A glass encoder disc has to ride on the end of a motor shaft, in a fixed phase to it. Datum: a shoulder on the shaft.

From there a stub 4.99 mm across runs 10 mm, with a flat 0.5 mm deep on one side. The disc is 24 mm across with an 8 mm bore, 0.7 mm thick; its far face must lie 12.0 mm from the shoulder. It is shifted by up to 0.1 mm while the shaft turns, until it runs true, and then bonded. A round magnet, 6 × 1.5 mm, must sit on the axis with its face also at 12.0, read by sensors beyond; nothing magnetic may surround it. A fixed housing leaves a 12 mm hole up to 5.3 mm from the shoulder, and past that a lamp tube stands 6.4 mm from the axis. A key reaches in from the side at 2.5 mm. 20,000 a year.

The magnet's surroundings rule out steel, and the piece is round with close seats, so I turn it from free-cutting brass. It is 10 mm across, 1 mm clear in the housing's hole, and 12 mm long. It stops on the shaft's shoulder, which sets the disc's height without measuring.

The bore is reamed to 5 mm for 0.01 mm play on the stub. An M2.5 set screw 2.5 mm from the shoulder end presses on the flat and fixes the phase.

A flange 12 mm across and 1 mm thick carries the disc at 11.3 mm, so that its far face comes to 12.0, and clears the lamp tube by at least 0.4 mm. The spigot through the disc is 7.8 mm, which gives the 0.1 mm each way for centring. The magnet's pocket, 6.05 mm across and 1.5 mm deep, is sunk in that end. Its floor is 0.5 mm past the stub's tip, so the shaft can't push the magnet out.

The model, in OpenSCAD:

```openscad
// Hub. Its flange carries the disc, and its end the magnet by which whole turns are counted.

$fn = 96;

LEAD_IN = 0.3;
STUB_D = 5;
SKIRT_H = 3;
DISC_BORE = 8;
DISC_AT = 10.3;
DISC_PLAY = 0.2;
HUB_D = 10;
HUB_L = 12;
HUB_FLANGE_D = 12;
HUB_FLANGE_T = 1;
SET_AT = 2.5;
SET_M = 2.5;
TURN_MAGNET = [6, 1.5];
TURN_MAGNET_PLAY = 0.05;

HUB_SEAT = DISC_AT + SET_AT - SKIRT_H / 2;

hub = HUB_D / 2;
flange = HUB_FLANGE_D / 2;
seat = (DISC_BORE - DISC_PLAY) / 2;
hub_outside = [
    [hub - LEAD_IN, 0],
    [hub, LEAD_IN],
    [hub, HUB_SEAT - HUB_FLANGE_T],
    [flange, HUB_SEAT - HUB_FLANGE_T],
    [flange, HUB_SEAT],
    [seat, HUB_SEAT],
    [seat, HUB_L - 0.2],
    [seat - 0.2, HUB_L]
];

pocket = (TURN_MAGNET[0] + TURN_MAGNET_PLAY) / 2;
floor_z = HUB_L - TURN_MAGNET[1];
hub_inside = [
    [pocket + 0.2, HUB_L],
    [pocket, HUB_L - 0.2],
    [pocket, floor_z],
    [STUB_D / 2, floor_z],
    [STUB_D / 2, 0.2],
    [STUB_D / 2 + 0.2, 0]
];

module hub() {
    difference() {
        // Half section of a round piece: (radius, z) corners.
        rotate_extrude()
            polygon(concat(hub_outside, hub_inside));
        translate([0, 0, SET_AT])
            rotate([0, 90, 0])
                cylinder(d = SET_M, h = HUB_D);
    }
}

hub();
```
